A quadcopter's arm folds down on a hinge, and this cross pin locks it open. It slides in two level slots in the hinge's cheeks and wedges over the arm's tail.

- Cheeks and tail are aluminium. The cheeks are 18.2 mm apart inside, 25 mm outside. Slots are 5.1 mm high.
- The tail has two ears that fill the width from 4.7 to 9 mm either side of the middle.
- The wedge is only 4.5°, so 0.1 mm in the pin's height shifts it 1.3 mm.
- A coil spring of 4.6 mm outside diameter pushes on the pin's middle from the side, and its end must stay there.
- A finger knob with an M3 thread, 6 mm long, goes on each end. Knobs must not clamp the cheeks.
- Load: 270 N upward from the two ears in a 10 g landing.
- Grit and damp. 800 a year.

The shallow wedge makes diameter the critical size, so the pin is turned and held to 5 mm h9: 0.03 mm at most, worth 0.4 mm of travel. Stainless 420 resists damp and is harder than the faces that it rubs on.

Each ear pushes with 135 N, about 4 mm inboard of the middle of its cheek. That is 540 N·mm, constant between the ears. Even a 4.4 mm waist there sees only 65 MPa, so 5 mm is ample.

The full diameter is 25.4 mm long, 0.4 more than the hinge is wide. The knobs tighten against the pin's own shoulders and leave the cheeks free. Each M3 stud is 4.5 mm long, with a 1 mm relief at the shoulder so that the knob seats fully.

At the middle a waist of 4.4 mm diameter and 5.4 mm length takes the end of the 4.6 mm spring. Its shoulders keep the spring from walking along the pin, while the knobs limit the pin's own sideways play to 0.2 mm each way. The waist lies between the ears, so it takes nothing from the wedging faces.

The model, in CadQuery:

```python
"""Latch pin."""

import cadquery as cq

LEAD_IN = 0.3
FORK_W = 25
LATCH_D = 5
LATCH_L = FORK_W + 0.4
WAIST_D, WAIST_L = 4.4, 5.4  # the spring's seat
STUD_L, RELIEF_D, RELIEF_L = 4.5, 2.3, 1

r, end = LATCH_D / 2, LATCH_L / 2
half = [(WAIST_D / 2, WAIST_L / 2), (r, WAIST_L / 2), (r, end), (RELIEF_D / 2, end), (RELIEF_D / 2, end + RELIEF_L), (1.5, end + RELIEF_L),
        (1.5, end + STUD_L - LEAD_IN), (1.5 - LEAD_IN, end + STUD_L), (0, end + STUD_L)]
pin = (
    cq.Workplane("XZ")
    .polyline([(u, -v) for u, v in half[::-1]] + half)
    .close()
    .revolve(360, (0, 0), (0, 1))
)

result = pin
```
